Design the deck of a six-legged walking robot that carries 0.3 kg on its back. Six servo horns, 24 mm across with screw holes on a 16.7 mm circle, come up under it at x = ±53.975, y = 0 and ±107.95 mm from its centre (y to the rear). Each can twist with 0.40 N·m and push 13 N sideways and 10.3 N upward.

Posts for 4-40 screws stand at (±11, ±128.5) and (±33.5, ±54). Two circuit boards, 58.4 × 76.2 mm with 4-40 mounting holes on 50.8 × 68.6 mm, lie on spacers, centred at y = -26 and y = 67. Twelve servo leads and the supply wires must come up from below. A battery clip with two 2-56 screws 14 mm apart hangs underneath at y = -77, and the leads of the battery's snap need tying near y = 2. Two panels, 3.175 mm thick, stand below, with tabs that reach up through the deck: the switch panel at y = 121 to 124.2, with two tabs 4 mm wide at x = ±11, and the power panel at x = -22.2 to -19, with one tab 12 mm wide at y = 75. We need 300 a year.

Everything here is a hole in a flat sheet, so it is routed from 3.175 mm polycarbonate, which also can't short a board above it. A laser would char polycarbonate this thick.

Two 2.3 mm holes, fore and aft of each hip, take the horn's screws. At 0.40 N·m over 16.7 mm each screw pushes with 24 N, which is 3.5 MPa on the hole's wall. An 8 mm hole between them gives access to the horn's own screw.

The boards leave a gap from y = 12.1 to 28.9 mm. The lead windows go there, 22 × 13 mm each at y = 20.5, so no servo lead has to pass under a board. A separate 6.3 mm hole between them takes the logic supply. Two 3.1 mm holes, 7 mm apart at y = 2, let a small cable tie hold the snap's leads to the underside. Slots with 0.2 mm of play locate the panels' tabs. A 2 mm cutter alone would leave a 1 mm radius in each corner, where the tabs' square edges would jam: with 0.1 mm of play a side, they clear 0.34 mm at most. So each slot has a 2 mm hole centred on each of its four corners.

The part in CadQuery (millimetres):

```python
"""Top plate."""

import math
import cadquery as cq

PLATE = 3.175
CHASSIS_L, SPINE_W = 266.7, 76.2
HIP_PITCH, LOBE_R, LOBE_FILLET = 107.95, 12.7, 6
TIP_HALF, TIP_FILLET, SHOULDER_X, SHOULDER_FILLET = 14, 5, 31, 12
END_POST, SIDE_POST = (11, 128.5), (33.5, 54)
POSTS = [(sx * x, sy * y) for x, y in (END_POST, SIDE_POST) for sy in (-1, 1) for sx in (1, -1)]
LEAD_WINDOW, LEAD_WINDOW_X, LEAD_WINDOW_R = (22, 13), 17.5, 3
LEAD_WINDOW_Y = 20.5
LOGIC_HOLE = 6.3
PANEL_Y, PANEL_W, PANEL_TAB, PANEL_PLAY = 121, 26, 4, 0.2  # the switch panel's inner face; two of its tabs stand in slots of this plate
POWER_X = -19
POWER_Y = 75
POWER_TAB = 12
SLOT_CORNER_D = 2  # a hole on each corner of the panels' slots clears the radius that the cutter would leave there
CLEAR_4_40 = 3.1
PATTERN_BORE, PATTERN_HOLE, PATTERN_R = 8, 2.3, 8.35
CLIP_Y = -77
CLIP_HOLES = 14
SNAP_TIE_Y, SNAP_TIE_PITCH = 2, 7  # two holes in the deck, for the tie round the snap's leads
BOARD_HOLES = (50.8, 68.6)
CONTROLLER_Y = -26
CARRIER_Y = 67
SPACERS = [(sx * BOARD_HOLES[0] / 2, y + sy * BOARD_HOLES[1] / 2) for y in (CONTROLLER_Y, CARRIER_Y) for sy in (-1, 1) for sx in (1, -1)]


def corners(body, *points):
    """The body's upright edges at these points and at their mirror images in both axes."""
    return body.edges("|Z").filter(
        lambda e: any(math.dist((abs(e.Center().x), abs(e.Center().y)), p) < 0.01 for p in points)
    )


def panel_slot(x, y, length, width):
    """A cutter for one slot of a panel, with a hole on each corner."""
    plane = cq.Workplane("XY", origin=(x, y, 0))
    holes = plane.rect(length, width, forConstruction=True).vertices().circle(SLOT_CORNER_D / 2).extrude(PLATE)
    return plane.rect(length, width).extrude(PLATE).union(holes)


def plate_blank():
    """Spine, six hip lobes and two tapered ends, with the slots of the switch panel and the power panel."""
    end = HIP_PITCH + LOBE_R
    lobes = (
        cq.Workplane("XY")
        .rarray(1, HIP_PITCH, 1, 3)
        .slot2D(HIP_PITCH + 2 * LOBE_R, 2 * LOBE_R)
        .extrude(PLATE)
    )
    ends = (
        cq.Workplane("XY")
        .polyline([
            (SHOULDER_X, -end), (SHOULDER_X, end), (TIP_HALF, CHASSIS_L / 2), (-TIP_HALF, CHASSIS_L / 2),
            (-SHOULDER_X, end), (-SHOULDER_X, -end), (-TIP_HALF, -CHASSIS_L / 2), (TIP_HALF, -CHASSIS_L / 2),
        ])
        .close()
        .extrude(PLATE)
    )
    blank = cq.Workplane("XY").rect(SPINE_W, 2 * HIP_PITCH).extrude(PLATE).union(lobes).union(ends)
    blank = corners(blank, (SPINE_W / 2, LOBE_R), (SPINE_W / 2, HIP_PITCH - LOBE_R)).fillet(LOBE_FILLET)
    blank = corners(blank, (SHOULDER_X, end)).fillet(SHOULDER_FILLET)
    blank = corners(blank, (TIP_HALF, CHASSIS_L / 2)).fillet(TIP_FILLET)
    for side in (-1, 1):
        x = side * (PANEL_W - PANEL_TAB) / 2
        blank = blank.cut(panel_slot(x, PANEL_Y + PLATE / 2, PANEL_TAB + PANEL_PLAY, PLATE + PANEL_PLAY))
    return blank.cut(panel_slot(POWER_X - PLATE / 2, POWER_Y, PLATE + PANEL_PLAY, POWER_TAB + PANEL_PLAY))


pattern_holes = [
    (sx * HIP_PITCH / 2, row * HIP_PITCH + sy * PATTERN_R) for row in (-1, 0, 1) for sy in (-1, 1) for sx in (1, -1)
]

lead_windows = (
    cq.Workplane("XY")
    .pushPoints([(LEAD_WINDOW_X, LEAD_WINDOW_Y), (-LEAD_WINDOW_X, LEAD_WINDOW_Y)])
    .rect(*LEAD_WINDOW)
    .extrude(PLATE)
    .edges("|Z")
    .fillet(LEAD_WINDOW_R)
)

plate = (
    plate_blank()
    .faces(">Z")
    .workplane(origin=(0, 0, PLATE))
    .pushPoints(POSTS + SPACERS)
    .hole(CLEAR_4_40)
    .rarray(HIP_PITCH, HIP_PITCH, 2, 3)
    .hole(PATTERN_BORE)
    .pushPoints(pattern_holes)
    .hole(PATTERN_HOLE)
    .pushPoints([(0, LEAD_WINDOW_Y)])
    .hole(LOGIC_HOLE)
    .pushPoints([(-CLIP_HOLES / 2, CLIP_Y), (CLIP_HOLES / 2, CLIP_Y)])
    .hole(PATTERN_HOLE)
    .pushPoints([(-SNAP_TIE_PITCH / 2, SNAP_TIE_Y), (SNAP_TIE_PITCH / 2, SNAP_TIE_Y)])
    .hole(CLEAR_4_40)
    .cut(lead_windows)
)

result = plate
```
